This is the front end of a NEMA 23 stepper that bolts to a belt housing. Datum: its mounting face, z = 0, on the motor's axis, with z running into the motor.

Mounting is standard: a 38.1 mm pilot 1.6 mm high, and holes on a 47.14 mm square. Only those at (-23.57, 23.57) and (23.57, -23.57) are used, by M4 screws coming from the housing into M4 nuts, 7 mm across flats and 3.2 high. One nut ends up beside the cylinder's body, 4.8 mm from the motor, where no spanner goes.

The stator starts at z = 9. It is 56 mm square with cut-away corners and a 34 mm bore, and has 3.4 mm holes at (±15, ±24) for M3 tie screws. Its winding supports stand 5 mm out of it, at radii of 18.4 to 24.4 mm. A 26 x 8 mm bearing sits with its front face at z = 0.5 and carries 170 N from the belt. Tie screw heads are 5.6 x 2.4 mm and must stay below the face. Yearly need: 10,000.

The shape is a thin flange with a bearing boss and a ring of room for the windings, so it is die-cast in A380. Spigot, bearing seat, mounting face and pilot are then milled.

A 33.96 mm spigot, 1.5 mm high, centres the bell in the stator's bore, and the bearing's seat is cut with it, which keeps the rotor's air gap even. The winding room goes down to a 3 mm floor, 1 mm clear of the supports. A lip 2.1 mm thick holds the bearing in front, round a 21 mm hole.

Behind each used hole, low cast walls form a half pocket 7.1 mm across flats. It keeps the nut from turning, so no spanner is needed. These holes have no chamfer, so the nuts bear fully on the 5 mm flange.

The tie screws enter from the front, with heads in counterbores 3 mm deep.

The model, in FreeCAD:

```python
"""Front bell."""

import math
import FreeCAD as App
import Part
from FreeCAD import Vector

CLEAR = {2: 2.4, 3: 3.4, 4: 4.5, 6: 6.6}  # clearance holes
LEAD_IN = 0.5  # chamfer at the mouth of the bearing's seat
EDGE = 0.3  # chamfer of spigot and pilot; the tie holes are cored so much under size
STOCK = 0.4  # left on faces that are machined
DRAFT_OUT = 1.2
DRAFT_IN = 2.5
DRAFT_PIN = 3  # pilot, centre hole, tie head recesses and mounting holes
CAST_FILLET = 0.8
PILOT_PLAY = 0.04  # off the diameter of a spigot that slips in
MOTOR_W, MOTOR_R, MOTOR_SQUARE, MOTOR_HOLE_D = 56.4, 4, 47.14, 4.5
MOTOR_HOLES = [(sx * MOTOR_SQUARE / 2, sy * MOTOR_SQUARE / 2) for sx, sy in ((1, 1), (-1, 1), (-1, -1), (1, -1))]
MOTOR_SCREWS = MOTOR_HOLES[1::2]
MOTOR_SPARE_HOLES = MOTOR_HOLES[::2]
MOTOR_HOLE_MOUTH = 0.8  # of the spare holes
NUT_HOLE_D, NUT_POCKET_AF, NUT_POCKET_FROM, NUT_POCKET_R = 4.2, 7.1, 1.6, 0.5  # three low walls behind each nut keep it from turning
MOTOR_PILOT_D = 38.1
MOTOR_PILOT_H = 1.6
SCALLOP_R, SHOULDER_R = 4.4, 3.5
MOTOR_FLANGE_T = 5
FRONT_BELL_L = 9
FRONT_SEAM_Z, FRONT_EDGE_R = 4, 0.6
GATE_LAND_X, GATE_LAND_L, GATE_LAND_W, GATE_LAND_H = 11.3, 11.5, 1, 0.2  # two lands along the front bell's seam, where gate and overflow are trimmed
BELL_FLOOR, BELL_ROOM_D, BELL_SPIGOT_H = 3, 49.5, 1.5
FRONT_SEAT_Z = 0.5
FRONT_HOLE_D = 21
BEARING_D = 26
TIE_X, TIE_Y = 15, 24
TIE_HOLES = [(sx * TIE_X, sy * TIE_Y) for sx, sy in ((1, 1), (-1, 1), (-1, -1), (1, -1))]
TIE_HEAD_D = 6
TIE_HEAD_DEPTH = 3
STATOR_BORE_D = 34


def slope(angle):
    return math.tan(math.radians(angle))


def edges_at(shape, z):
    """The edges that lie at height z."""
    return [e for e in shape.Edges if abs(e.CenterOfMass.z - z) < 1e-5]


def outline_wire(arcs, z, inset=0):
    """A closed wire of tangent arcs and the lines between them, moved inward by inset.

    An arc is (x, y, radius, first, last), with the angles of the outward normal at its ends; a hollow arc has a negative radius.
    """
    tips = []
    for x, y, r, first, last in arcs:
        angles = [math.radians(a) for a in (first, (first + last) / 2, last)]
        tips.append([Vector(x + (r - inset) * math.cos(a), y + (r - inset) * math.sin(a), z) for a in angles])
    edges = []
    for i, (start, middle, end) in enumerate(tips):
        before = tips[i - 1][2]
        if before.distanceToPoint(start) > 1e-5:
            edges.append(Part.LineSegment(before, start).toShape())
        edges.append(Part.Arc(start, middle, end).toShape())
    return Part.Wire(edges)


def tapered(arcs, start, end, angle, radius=0):
    """The outline, drawn at height start and narrowing by the draft angle to height end, where its edge is rounded."""
    inset = abs(end - start) * slope(angle)
    prism = Part.makeLoft([outline_wire(arcs, start), outline_wire(arcs, end, inset)], True, True)
    if radius:
        prism = prism.makeFillet(radius, edges_at(prism, end))
    return prism


def tapered_disc(d, start, end, angle, x=0, y=0):
    """A round pin from height start, narrowing by the draft angle to height end."""
    h = abs(end - start)
    way = 1 if end > start else -1
    return Part.makeCone(d / 2, d / 2 - h * slope(angle), h, Vector(x, y, start), Vector(0, 0, way))


def turned(steps):
    """A turned piece from the (diameter, height) corners of its half section."""
    points = [Vector(d / 2, 0, z) for d, z in steps]
    section = Part.Face(Part.makePolygon(points + points[:1]))
    return section.revolve(Vector(0, 0, 0), Vector(0, 0, 1), 360)


def chamfered_bore(d, depth, mouth=LEAD_IN):
    """What a bore with a lead-in takes away below z = 0."""
    return turned([(0, 0), (d + 2 * mouth, 0), (d, -mouth), (d, -depth), (0, -depth)])


def panel(length, width, radius, x=0, y=0):
    """The outline of a rounded rectangle."""
    dx, dy = length / 2 - radius, width / 2 - radius
    return [
        (x + dx, y + dy, radius, 0, 90),
        (x - dx, y + dy, radius, 90, 180),
        (x - dx, y - dy, radius, 180, 270),
        (x + dx, y - dy, radius, 270, 360),
    ]


def scallop_corner():
    """The outline's corner at +x +y, with room for a mounting nut."""
    at = MOTOR_SQUARE / 2
    near, far = at - SCALLOP_R - SHOULDER_R, MOTOR_W / 2 - SHOULDER_R
    return [
        (far, near, SHOULDER_R, 0, 90),
        (at, at, -SCALLOP_R, 90, 0),
        (near, far, SHOULDER_R, 0, 90),
    ]


def nut_corner():
    """The outline's corner at +x +y, with a half pocket for the nut."""
    at = MOTOR_SQUARE / 2
    near, far = at - SCALLOP_R - SHOULDER_R, MOTOR_W / 2 - SHOULDER_R
    r = NUT_POCKET_R

    def place(u, v):
        """From the nut's centre, u toward the motor's axis and v across."""
        return at - (u + v) / math.sqrt(2), at - (u - v) / math.sqrt(2)

    # round between the shoulder and the pocket's front
    shoulder_u = (2 * at - near - far) / math.sqrt(2)
    shoulder_v = (far - near) / math.sqrt(2)
    turn = math.acos((shoulder_u - NUT_POCKET_FROM + r) / (SHOULDER_R + r))
    blend = place(NUT_POCKET_FROM - r, shoulder_v - (SHOULDER_R + r) * math.sin(turn))
    blend_angle = 45 - math.degrees(turn)

    # rounds at the end of the pocket's side wall and in its corner
    tip_u = NUT_POCKET_FROM + r
    tip = place(tip_u, (NUT_POCKET_AF / 2 + r - tip_u / 2) / math.sin(math.radians(60)))
    inner = NUT_POCKET_AF / 2 - r
    root = place(inner, inner * slope(30))

    half = [
        (*root, -r, 45, -15),
        (*tip, r, -15, 45),
        (*blend, -r, 45, blend_angle),
        (near, far, SHOULDER_R, blend_angle, 90),
    ]
    return [(y, x, radius, 90 - last, 90 - first) for x, y, radius, first, last in half[::-1]] + half


def bell_outline():
    arcs = []
    for angle, corner in ((0, scallop_corner()), (90, nut_corner()), (180, scallop_corner()), (270, nut_corner())):
        c, s = math.cos(math.radians(angle)), math.sin(math.radians(angle))
        arcs += [(x * c - y * s, x * s + y * c, r, first + angle, last + angle) for x, y, r, first, last in corner]
    return arcs


def bell_inside(bell_end, floor, seat):
    """The cast spigot, and what the ejector die takes out of the bell: the coils' room and the bearing's cored seat."""
    face, tip = bell_end + STOCK, bell_end + BELL_SPIGOT_H
    boss_d = STATOR_BORE_D + 1.5 * STOCK
    lean = 2 * (face - floor) * slope(DRAFT_IN)
    near_d = boss_d + 2 * (tip - face) * slope(DRAFT_IN)
    room = turned([(near_d, face), (near_d + lean, floor), (BELL_ROOM_D - lean, floor), (BELL_ROOM_D, face)])
    room = room.makeFillet(CAST_FILLET, edges_at(room, floor))
    cored_seat = tapered_disc(BEARING_D - 1.5 * STOCK, tip, seat + STOCK, DRAFT_IN - 0.5)
    return tapered_disc(near_d, face, tip, DRAFT_IN), [room, cored_seat]


def bell_machining(bell_end, seat):
    """What is cut from a bell's inner side: its face, the spigot that centres it in the stator, and the bearing's seat."""
    tip = bell_end + BELL_SPIGOT_H
    spigot_d = STATOR_BORE_D - PILOT_PLAY
    face = turned([(2 * MOTOR_W, bell_end), (2 * MOTOR_W, tip), (spigot_d - 2 * EDGE, tip), (spigot_d, tip - EDGE), (spigot_d, bell_end)])
    bore = chamfered_bore(BEARING_D, tip - seat).translated(Vector(0, 0, tip))
    return [face, bore]


def front_bell_outside():
    """The flange and pilot as the cover die forms them, with stock."""
    flange = tapered(panel(MOTOR_W, MOTOR_W, MOTOR_R), FRONT_SEAM_Z, -STOCK, DRAFT_OUT)
    added = [tapered_disc(MOTOR_PILOT_D + 2 * STOCK, -STOCK, -MOTOR_PILOT_H, DRAFT_PIN)]
    for side in (-1, 1):
        land = panel(GATE_LAND_L, 2 * GATE_LAND_H, GATE_LAND_H / 2, side * GATE_LAND_X, -MOTOR_W / 2)
        added.append(tapered(land, FRONT_SEAM_Z, FRONT_SEAM_Z - GATE_LAND_W, DRAFT_OUT))
    flange = flange.multiFuse(added).removeSplitter()
    cores = [tapered_disc(FRONT_HOLE_D, -MOTOR_PILOT_H, FRONT_SEAT_Z + STOCK, DRAFT_PIN)]
    for x, y in TIE_HOLES:
        cores.append(tapered_disc(TIE_HEAD_D - STOCK, -STOCK, TIE_HEAD_DEPTH - STOCK, DRAFT_PIN, x, y))
    return flange.cut(cores)


def front_bell_casting():
    spigot, cores = bell_inside(FRONT_BELL_L, BELL_FLOOR, FRONT_SEAT_Z)
    bell = front_bell_outside()
    bell = bell.fuse(tapered(panel(MOTOR_W, MOTOR_W, MOTOR_R), FRONT_SEAM_Z, MOTOR_FLANGE_T, DRAFT_OUT, FRONT_EDGE_R))
    bell = bell.fuse(tapered(bell_outline(), FRONT_SEAM_Z, FRONT_BELL_L + STOCK, DRAFT_OUT))
    bell = bell.fuse(spigot).removeSplitter()
    for x, y in TIE_HOLES:
        cores.append(tapered_disc(CLEAR[3] - EDGE, FRONT_BELL_L + STOCK, TIE_HEAD_DEPTH - STOCK, DRAFT_IN, x, y))
    for x, y in MOTOR_HOLES:
        cores.append(tapered_disc(NUT_HOLE_D - STOCK, MOTOR_FLANGE_T, -STOCK, DRAFT_PIN, x, y))
    for core in cores:
        bell = bell.cut(core)
    return bell


bell = front_bell_casting()
cuts = bell_machining(FRONT_BELL_L, FRONT_SEAT_Z)
cuts.append(turned([
    (2 * MOTOR_W, -MOTOR_PILOT_H),
    (2 * MOTOR_W, 0),
    (MOTOR_PILOT_D, 0),
    (MOTOR_PILOT_D, -MOTOR_PILOT_H + EDGE),
    (MOTOR_PILOT_D - 2 * EDGE, -MOTOR_PILOT_H),
]))  # NEMA 23 face and pilot
for x, y in MOTOR_SPARE_HOLES:  # NEMA 23 hole square
    cuts.append(chamfered_bore(MOTOR_HOLE_D, MOTOR_FLANGE_T, MOTOR_HOLE_MOUTH).translated(Vector(x, y, MOTOR_FLANGE_T)))
for x, y in MOTOR_SCREWS:  # without a chamfer, so that the nuts bear fully
    cuts.append(Part.makeCylinder(NUT_HOLE_D / 2, MOTOR_FLANGE_T, Vector(x, y, 0)))
for x, y in TIE_HOLES:
    cuts.append(Part.makeCylinder(CLEAR[3] / 2, FRONT_BELL_L + STOCK, Vector(x, y, 0)))
    cuts.append(Part.makeCylinder(TIE_HEAD_D / 2, TIE_HEAD_DEPTH, Vector(x, y, 0)))
for tool in cuts:
    bell = bell.cut(tool)

result = bell.removeSplitter()
Part.show(result)
```
